When a customer spills a drink in the pickup box, the floor should hold at least 250 ml while it drains.

The box's rear and side walls are 1.5 mm stainless, 190 mm apart inside, and are welded to the floor. Use the middle of the rear wall's inner face as datum, at the height of your underside. Looking in from the customer's side:

- The rear left corner has an inside radius of 1.5 mm; the rear right one is square.
- A rubber safety edge on the shutter, which stops it at a touch, passes 182.5 mm ahead of the rear wall.
- The lift's plate comes down to 12 mm above the datum.
- The opening for the lift in the right wall starts at 10 mm.
- A drain nipple with a 6 mm bore is welded underneath, 60 mm to the right and 30 mm ahead.

It is washed every day. 120 a year.

Three sides of the pan exist already, so the floor only adds a bottom and a front lip. One bend makes both from 1.5 mm stainless 304, which welds to the walls without a change of metal.

The lip is 10 mm high overall. That is level with the foot of the lift's opening, and 2 mm under the lift's plate. Inside, the pan is 8.5 mm deep: 190 x 180.5 x 8.5 mm = 291 ml, over the 250 asked.

The lip's front face lies 182 mm ahead of the rear wall, which clears the safety edge by 0.5 mm. The rear left corner is rounded by 1.5 mm to fit the folded wall.

The drain is a 6 mm hole over its nipple, as wide as the nipple's bore, 60 mm to the right of the datum and 30 mm ahead. Without this hole nothing would run off. The floor is flat, so a film of liquid stays behind for the daily wipe.

The part in CadQuery (millimetres):

```python
"""Pickup floor. Welded between the walls, it makes a pan."""

import cadquery as cq

DECK_T = 1.5
BOX_WIDE = 190
BOX_BACK = 200
SHUTTER_Y = 14

BOX_FRONT = SHUTTER_Y + 4 - BOX_BACK
BOX_LIP = 10
DRAIN, DRAIN_D = (60, -30), 6  # over the nipple, and as wide as its bore

side, front = BOX_WIDE / 2, BOX_FRONT + 2 * DECK_T

# the deck and its front flange; the inside radius is one thickness
part = (
    cq.Workplane("YZ", origin=(-side, 0, 0))
    .moveTo(0, 0)
    .lineTo(front, 0)
    .tangentArcPoint((BOX_FRONT, 2 * DECK_T), relative=False)
    .lineTo(BOX_FRONT, BOX_LIP)
    .lineTo(BOX_FRONT + DECK_T, BOX_LIP)
    .lineTo(BOX_FRONT + DECK_T, 2 * DECK_T)
    .tangentArcPoint((front, DECK_T), relative=False)
    .lineTo(0, DECK_T)
    .close()
    .extrude(BOX_WIDE)
)
part = part.edges("|Z").edges("<X").edges(">Y").fillet(DECK_T)
part = part.cut(
    cq.Workplane("XY").moveTo(*DRAIN).circle(DRAIN_D / 2).extrude(DECK_T + 0.5)  # the drain
)

result = part
```
